The bed of a robot's floor track comes in two welded halves that are bolted end to end, and this piece closes the end of each half and joins it to the other. Taking heights from the floor and widths from the track's centreline, each half ends in two hollow beams, 100 wide and 150 high, centred at -230 and +230 with their tops at 295; between them a rack and a travelling pinion with its gearbox need the space from +51 to +172 above a height of 226, right through the joint. The nearest supports are 700 mm apart, up to 12 kN can stand midway between them, the halves must return to the same line after transport, and 80 pieces are needed a year.

A flat plate welded across both beam ends does this, and one shape serves both halves. It is laser cut from 20 mm S235.

The beams are hollow and closed by the plate, so the screws must pass beside them. The plate therefore reaches down to 85, and three M16 sit at a height of 115, below the level of the beams. Three more sit at 260. The rack's gap takes the place inside the right-hand beam, so there the plate runs out to +335 and its screw stands outside, at +310.

The gap is a notch from +40 to +180, down to 200. With 12 kN in the middle of 700, the joint bends with 12 x 0.7 / 4 = 2.1 kN m. Over the 145 between the rows that is 14.5 kN on three M16, which is little.

Clearance holes can't restore the line. Two 12 mm dowels do, in holes reamed through both plates once the halves are lined up.

The model, in build123d:

```python
"""Track joint. Notched for the rack and the pinion.

The floor is at x = 0 and up is -x, so a height of 295 is x = -295; y is the width from the track's centreline, and z runs through the plate.
"""

from collections import namedtuple
from build123d import *

HERE = Location()
CLEAR = {3: 3.4, 4: 4.5, 5: 5.5, 6: 6.6, 8: 9, 10: 11, 12: 13.5, 16: 17.5, 20: 22}
CUT = Mode.SUBTRACT


def on(frame, points, z=0):
    """Places at these points of a frame, at height z."""
    return [frame * Pos(x, y, z) for x, y in points]


def grid(xs, ys):
    return [(x, y) for x in xs for y in ys]


def both(v):
    return -v, v


def holes(places, d, depth):
    """Holes that go down from each place."""
    with Locations(*places):
        Cylinder(d / 2, depth, align=(Align.CENTER, Align.CENTER, Align.MAX), mode=CUT)


def outline(points, radius=0):
    """A polygon with rounded corners."""
    with BuildSketch() as shape:
        turn = sum(a[0] * b[1] - a[1] * b[0] for a, b in zip(points, points[1:] + points[:1]))
        Polygon(*(points if turn > 0 else points[::-1]), align=None)
        if radius:
            fillet(shape.vertices(), radius)
    return shape.sketch.face()


def prism(frame, face, z0, z1, mode=Mode.ADD):
    """Extrudes a flat outline along a frame's z."""
    extrude(frame * Pos(0, 0, z0) * face, amount=z1 - z0, dir=Plane(frame).z_dir, mode=mode)


Stock = namedtuple("Stock", "w h wall length")  # a wall of 0: flat bar


def plate(face, thick, *drillings, frame=HERE):
    """A flat piece with through holes; each drilling is (diameter, points)."""
    prism(frame, face, 0, thick)
    for d, points in drillings:
        holes(on(frame, points, thick), d, thick)


RAIL_Y = 230
TRACK_FOOT_T = 25
MODULE_L, JOINT_T = 1950, 20
JOINT_SCREWS, JOINT_DOWELS = grid([-115], (-RAIL_Y, 0, RAIL_Y)) + grid([-260], (-140, 0, 310)), grid([-115], both(RAIL_Y / 2))
TRACK_BEAM = Stock(150, 100, 6, MODULE_L - JOINT_T)
TRACK_SLEEPER = Stock(120, 120, 5, 920)
BEAM_LOW = TRACK_FOOT_T + TRACK_SLEEPER.h
BEAM_TOP = BEAM_LOW + TRACK_BEAM.w
BEAM_INSIDE = RAIL_Y - TRACK_BEAM.h / 2

low, notch, near, far = -85, -200, -RAIL_Y - TRACK_BEAM.h / 2, 335
with BuildPart() as joint:
    plate(outline([(low, near), (low, far), (-BEAM_TOP, far), (-BEAM_TOP, BEAM_INSIDE), (notch, BEAM_INSIDE), (notch, 40), (-BEAM_TOP, 40), (-BEAM_TOP, near)], 5), JOINT_T,
          (CLEAR[16], JOINT_SCREWS), (12, JOINT_DOWELS))

result = joint.part
```
